- Job: the ball's upper skin and the toy's lid. A paw presses it with 20 N, and the toy falls 0.8 m.
- Datum: ball's centre, y rearward, z up, mm. Ball radius 34.6.
- It sits on a lip whose edge runs 9.8° above the equator at sides and rear, and arches to 25.3° in front.
- Three 2 x 20 screws from below at (±18.8, −5.3) and (0, 29.4). Their heads seat at z −5.2, −5.2 and −13.2. What they bite into enters 4.8 bores and ends at z 8, 8 and 0.
- Button: cap 5.3 across, flange 7, on a switch at z 13.9. It must slide 1 mm without tilting.
- USB-C socket 30° from the rear toward +x, axis z 10.5, mouth 29.6 out. Cable plug bodies are 12.5 x 7. A flush flap closes it and is opened by fingernail.
- 100,000 a year; no side slides.

A lid that draws straight off its core needs no slide, so every feature here is upright. ABS at 1.3 mm gives a tough, paintless skin. The top is slightly flattened, to z 34.1, round the button.

Three 4.2 mm bosses hang down to the given heights. The screws bite 6.8 mm, and the pilot holes run on far beyond that, because solid bosses would sink the visible skin. Thin webs tie the bosses to the wall.

The button's flange and ribbed stem run in a 10 mm long sleeve, with about 0.3 mm of play at the flange, so a press on its edge doesn't jam it. The hole above is smaller than the flange and keeps the button in.

The charging port is a notch about 15 mm wide, open at the rim. A closed window there would need a slide. Above it a 9 mm wide scoop lets a fingernail behind the flap; it has its own wall, so it doesn't open into the ball.

The part in CadQuery (millimetres):

```python
"""Dome."""

import math
import cadquery as cq

BALL_R = 34.6
DOME_SKIN = 1.3
WALL = 1.2
DRAFT = 0.6
LEAD_IN = 0.3
LIP_LEVEL = 9.8
LIP_FRONT = 25.3
LIP_TILT = 38.5
LIP_BLEND = 20
REBATE_R, REBATE_DEEP = 34.05, 1.2
CROWN_BLEND_R, CROWN_ANGLE = 20, 15
CROWN_Z = CROWN_BLEND_R + (BALL_R - CROWN_BLEND_R) * math.cos(math.radians(CROWN_ANGLE))
BUTTON_D = 5.3
BUTTON_FLANGE_D = 7
SLEEVE_LONG = 10
BUTTON_PLAY = 0.25
PILOT_D = 1.65
BOSS_D = 4.2
MAIN_SCREWS = ((-18.8, -5.3, 8), (18.8, -5.3, 8), (0, 29.4, 0))  # x, y, and the z at which the dome's boss ends
MAIN_PILOTS = (17, 17, 14.3)
CELL_SIZE = (32, 6.2, 20.5)
CELL_Z = -16.1
PAD_GAP = 3.5
USB_TURN = -30  # the charging port lies to one side of the rear screw
BOARD_Z, BOARD_T = CELL_Z + CELL_SIZE[2] + PAD_GAP, 1
BOARD_TOP = BOARD_Z + BOARD_T
USB_SIZE = (8.94, 6.8, 3.16)
USB_Y = 26.2
USB_Z = BOARD_TOP + USB_SIZE[2] / 2
NOTCH_W, NOTCH_TOP = 15, USB_Z + 3.6
SCOOP_W, SCOOP_Y, SCOOP_Z = 9, 29.2, BOARD_TOP + USB_SIZE[2] + 0.4
CENTRE = cq.Vector(0, 0, 0)
MERIDIAN = cq.Plane((0, 0, 0), (0, -1, 0), (-1, 0, 0))  # x forward, y up


def polar(radius, angle):
    return radius * math.cos(math.radians(angle)), radius * math.sin(math.radians(angle))


def post(d, z0, z1, draft=DRAFT):
    """A round post or core pin from its root at z0 to its tip at z1, where it is d across."""
    root = d + 2 * abs(z1 - z0) * math.tan(math.radians(draft))
    cone = cq.Solid.makeCone(root / 2, d / 2, abs(z1 - z0), cq.Vector(0, 0, z0), cq.Vector(0, 0, z1 - z0))
    return cq.Workplane(obj=cone)


def pilot(z0, z1, d, draft=0.0):
    """A cored hole from its mouth at z0, where it is d across, to z1, with a lead-in."""
    deep = z1 - z0
    return (
        cq.Workplane("XZ", origin=(0, 0, z0))
        .polyline([
            (0, 0),
            (d / 2 + LEAD_IN, 0),
            (d / 2, LEAD_IN),
            (d / 2 - (deep - LEAD_IN) * math.tan(math.radians(draft)), deep),
            (0, deep),
        ])
        .close()
        .revolve(360, (0, 0), (0, 1))
    )


def screw_hole(z0, z1):
    return pilot(z0, z1, PILOT_D, DRAFT)


def course(front, arcs, blends):
    """A closed line of tangent arcs on the ball, as turns about axes through its centre, from the front meridian round to it again."""
    poles = [cq.Vector(0, *reversed(polar(1, tilt))) for tilt, _ in arcs]
    cos = lambda angle: math.cos(math.radians(angle))

    def touch(k, centre):
        along, across = polar(1, arcs[k][1])
        return poles[k] * along + (centre - poles[k] * centre.dot(poles[k])).normalized() * across

    axes, points = [poles[0]], [MERIDIAN.toWorldCoords(polar(1, front))]
    for k, blend in enumerate(blends):
        a, b, p, q = poles[k], poles[k + 1], cos(arcs[k][1] - blend), cos(arcs[k + 1][1] - blend)
        flat = (a * (p - q * a.dot(b)) + b * (q - p * a.dot(b))) * (1 / (1 - a.dot(b) ** 2))
        centre = flat + cq.Vector(math.sqrt(1 - flat.Length**2), 0, 0)
        axes += [centre, b]
        points += [touch(k, centre), touch(k + 1, centre)]
    points.append(touch(len(arcs) - 1, cq.Vector(0, 1, 0)))
    half = []
    for axis, p, q in zip(axes, points, points[1:]):
        p, q = p - axis * p.dot(axis), q - axis * q.dot(axis)
        turn = math.degrees(math.atan2(p.cross(q).dot(axis), p.dot(q)))
        half.append((axis * math.copysign(1, turn), abs(turn)))
    back = [(cq.Vector(-axis.x, axis.y, axis.z), turn) for axis, turn in reversed(half[1:-1])]
    return half[0], [(half[0][0], 2 * half[0][1]), *half[1:-1], (half[-1][0], 2 * half[-1][1]), *back]


def led_round(profile, line, lift=0):
    """The skin that a profile in the front meridian leaves, raised by lift degrees and led round the ball along a course."""
    (axis, turn), turns = line
    profile = profile.rotate(CENTRE, MERIDIAN.zDir, lift).rotate(CENTRE, axis, -turn)
    skin = []
    for axis, turn in turns:
        stretch = cq.Solid.revolve(profile, turn, CENTRE, axis)
        # the flat ends, whose planes hold the axis, are left out
        skin += [
            face
            for face in stretch.Faces()
            if face.geomType() != "PLANE" or abs(face.normalAt().dot(axis)) > 0.5
        ]
        profile = profile.rotate(CENTRE, axis, turn)
    return cq.Shell.makeShell(skin)


def belt(section, line, lift=0):
    return cq.Workplane(obj=cq.Solid.makeSolid(led_round(section, line, lift)))


LIP_LINE = course(LIP_FRONT, ((LIP_TILT, 90 - LIP_FRONT + LIP_TILT), (0, 90 - LIP_LEVEL)), (LIP_BLEND,))
LIP_LIFT = LIP_FRONT - LIP_LEVEL
SHELL_EDGE = cq.Vector(*polar(BALL_R, LIP_LEVEL), 0)
REBATE = cq.Vector(*polar(REBATE_R, LIP_LEVEL - REBATE_DEEP), 0)


def lip_seat():
    """The cut that gives dome and lower shell their chamfered rims."""
    outer = SHELL_EDGE * 3 - REBATE * 2
    section = (
        cq.Workplane(MERIDIAN)
        .polyline([(outer.x, outer.y), (REBATE.x, REBATE.y), (31, REBATE.y), (31, 3.5), (37, 3.5)])
        .close()
    )
    return belt(cq.Face.makeFromWires(section.val()), LIP_LINE, LIP_LIFT)


def crowned(inset):
    """The ball's upper half with its gently flattened crown, less inset all over."""
    blend_x, blend_z = polar(BALL_R - CROWN_BLEND_R, 90 - CROWN_ANGLE)
    mid_x, mid_z = polar(CROWN_BLEND_R - inset, 90 - CROWN_ANGLE / 2)
    start = polar(BALL_R - inset, 90 - CROWN_ANGLE)
    flat = (blend_x, CROWN_Z - inset)
    return (
        cq.Workplane("YZ")
        .lineTo(BALL_R - inset, 0)
        .threePointArc(polar(BALL_R - inset, (90 - CROWN_ANGLE) / 2), start)
        .threePointArc((blend_x + mid_x, blend_z + mid_z), flat)
        .lineTo(0, CROWN_Z - inset)
        .close()
        .revolve(360, (0, 0), (0, 1))
    )


def usb_notch(start=USB_Y):
    """The relief for a USB Type-C plug, 12.5 x 7, with room round it"""
    foot = (NOTCH_W + 0.8) / 2
    top = foot - (NOTCH_TOP - 2) / math.tan(math.radians(88))
    return (
        cq.Workplane("XZ", origin=(0, start, 0))
        .polyline([(-foot, 2), (foot, 2), (top, NOTCH_TOP), (-top, NOTCH_TOP)])
        .close()
        .extrude(-12)
        .edges("|Y")
        .edges(">Z")
        .fillet(2)
        .rotate((0, 0, 0), (0, 0, 1), USB_TURN)
    )


def nail_scoop(wall=0.0):
    """The hollow over the charging port, in which a fingernail gets behind the plug's flap"""
    outline = cq.Sketch().rect(SCOOP_W + 2 * wall, 10).vertices().fillet(0.8 + wall)
    return (
        cq.Workplane("XY", origin=(0, SCOOP_Y - wall + 5, SCOOP_Z))
        .placeSketch(outline)
        .extrude(10, taper=-1)
        .rotate((0, 0, 0), (0, 0, 1), USB_TURN)
    )


def make_dome():
    roof = CROWN_Z - DOME_SKIN

    fittings = post(BUTTON_FLANGE_D + BUTTON_PLAY + 2.2, BALL_R, roof - SLEEVE_LONG).cut(
        post(BUTTON_FLANGE_D + BUTTON_PLAY, roof - SLEEVE_LONG, roof + 1)
    )
    for x, y, z in MAIN_SCREWS:
        rib = (
            cq.Workplane(cq.Plane((x, y, z + 7), (x, y, 0), (0, 0, 1)))
            .rect(13, 0.9, centered=(False, True))
            .extrude(BALL_R, taper=-DRAFT)
        )
        fittings = fittings.union(post(BOSS_D, BALL_R, z).translate((x, y, 0))).union(rib)
    fittings = fittings.union(nail_scoop(WALL).cut(usb_notch(start=SCOOP_Y)))
    fittings = fittings.intersect(crowned(DOME_SKIN / 2))

    dome = (
        crowned(0)
        .cut(crowned(DOME_SKIN))
        .cut(lip_seat())
        .solids(">Z")
        .cut(usb_notch())
        .union(fittings)
        .cut(nail_scoop())
        .cut(pilot(roof, BALL_R, BUTTON_D + BUTTON_PLAY))
    )
    for place, deep in zip(MAIN_SCREWS, MAIN_PILOTS):
        dome = dome.cut(screw_hole(0, deep).translate(place))
    return dome


result = make_dome()
```
